Bolted to the inboard end of a powered hip shaft, this arm swings a thigh lever that also hinges sideways; 300 a year fit both hips. From the shaft's end face and axis, the shaft offers a 12 mm pilot bore and, on a 21 mm circle with angles from straight ahead toward up, five M4 threads (54, 126, 198, 270 and 342 degrees) and two 3 mm dowels (18 and 234 on either hip; on the left the arm sits turned about the vertical, so they meet it at 162 and 306 by its own axes); the arm also clamps a shim ring, 33.5 mm across and flush with that face. The lever's 8 x 40 mm hinge pin runs fore and aft, 70 mm below the axis and 11 inboard, its head is 24 mm wide over its bushes with stop faces 10 mm from the pin, and it brings 117 N fore or aft from 272 mm below the pin and 98 inboard. A cover with a 35 mm hole lies 2 mm inboard, and a belt wing 21 mm inboard.

The push makes 40 N m at the shaft, which is 3.8 kN on the 10.5 mm bolt radius. Five M4 screws hold about 5 x 4 kN x 0.15 = 3 kN by friction, so the dowels must share. Four slip holes let the same arm take either side's pair.

It is milled from 7075 and anodised. A 33 mm boss passes the cover's hole and clamps the shim. Behind it a plate of 40 x 7 mm runs down to the fork, 1.5 mm clear of the cover. At its 20 mm lightening hole the plate sees 36 N m, or 22 MPa in bending, and the push's 12 N m of twist adds about 50 MPa of shear at most.

The fork's gap is 24.2 mm, which leaves the lever 0.2 of play, and its floor is the sideways stop. The pin is tight in both 7.9 mm cheeks. These take the lever's 32 N m and that twist as about 1.1 kN each, 17 MPa on the bore.

The part in CadQuery (millimetres):

```python
"""Output arm. Bolted to the hip shaft; its fork, along -y, takes the lever.
The origin is on the shaft's axis, 1 outboard of its end face: x ahead (back on the left hip), y up, z outboard."""

import cadquery as cq

HINGE_X = 195
HINGE_DROP = 70
PIN_GRIP = 0.03
HIP_X = 207
HIP_SHIM = 1
FLANGE_CIRCLE, FLANGE_PILOT, FLANGE_SLIP = 21, 12, 3.03
HINGE_PIN = 8
FORK_HALF = 20
TONGUE_HALF = 11
FORK_FLOOR = 10
FORK_END_R = 6
ARM_Z = (-11.5, -4.5)
FORK_R, FORK_CORNER, FORK_GAP = ARM_Z[1] - HINGE_X + HIP_X, 3.2, TONGUE_HALF + 1.1

pin, r = HINGE_X - HIP_X, FORK_R

plate = (
    cq.Workplane("XY", origin=(0, 0, ARM_Z[0]))
    .moveTo(-FORK_HALF, -HINGE_DROP)
    .lineTo(FORK_HALF, -HINGE_DROP)
    .lineTo(FORK_HALF, 0)
    .threePointArc((0, FORK_HALF), (-FORK_HALF, 0))
    .close()
    .extrude(ARM_Z[1] - ARM_Z[0])
)
fork = (
    cq.Workplane("XY", origin=(0, -HINGE_DROP - r, pin - r))
    .box(2 * FORK_HALF, 17 + r, 2 * r, centered=(True, False, False))
    .edges("|X and <Y")
    .fillet(FORK_END_R)
)
gap = (
    cq.Workplane("XY", origin=(0, -HINGE_DROP - 20, pin - r))
    .box(2 * FORK_GAP, 20 + FORK_FLOOR, 2 * r, centered=(True, False, False))
    .edges("|Z")
    .fillet(FORK_CORNER)
)
flange = cq.Workplane("XY", origin=(0, 0, ARM_Z[1])).circle(33 / 2).extrude(-HIP_SHIM - ARM_Z[1])
pilot = cq.Workplane("XY", origin=(0, 0, -HIP_SHIM)).circle((FLANGE_PILOT - 0.04) / 2).extrude(2.5 + HIP_SHIM)
pin_hole = (
    cq.Workplane("YZ")
    .center(-HINGE_DROP, pin)
    .circle((HINGE_PIN - PIN_GRIP) / 2)
    .extrude(FORK_HALF, both=True)
)

arm = plate.union(fork).cut(gap).union(flange).union(pilot)
arm = (
    arm.copyWorkplane(cq.Workplane("XY", origin=(0, 0, ARM_Z[0])))
    .polarArray(FLANGE_CIRCLE / 2, -90, 360, 5)
    .circle(4.5 / 2)
    .cutBlind(-ARM_Z[0])
    .polarArray(FLANGE_CIRCLE / 2, -90, 360, 5)
    .circle(7.5 / 2)
    .cutBlind(4.5)
    # two for each side's dowels
    .polarArray(FLANGE_CIRCLE / 2, 162, 216, 4)
    .circle(FLANGE_SLIP / 2)
    .cutBlind(-ARM_Z[0])
    .pushPoints([(0, -35)])
    .circle(20 / 2)
    .cutBlind(ARM_Z[1] - ARM_Z[0])
    .cut(pin_hole)
)

result = arm
```
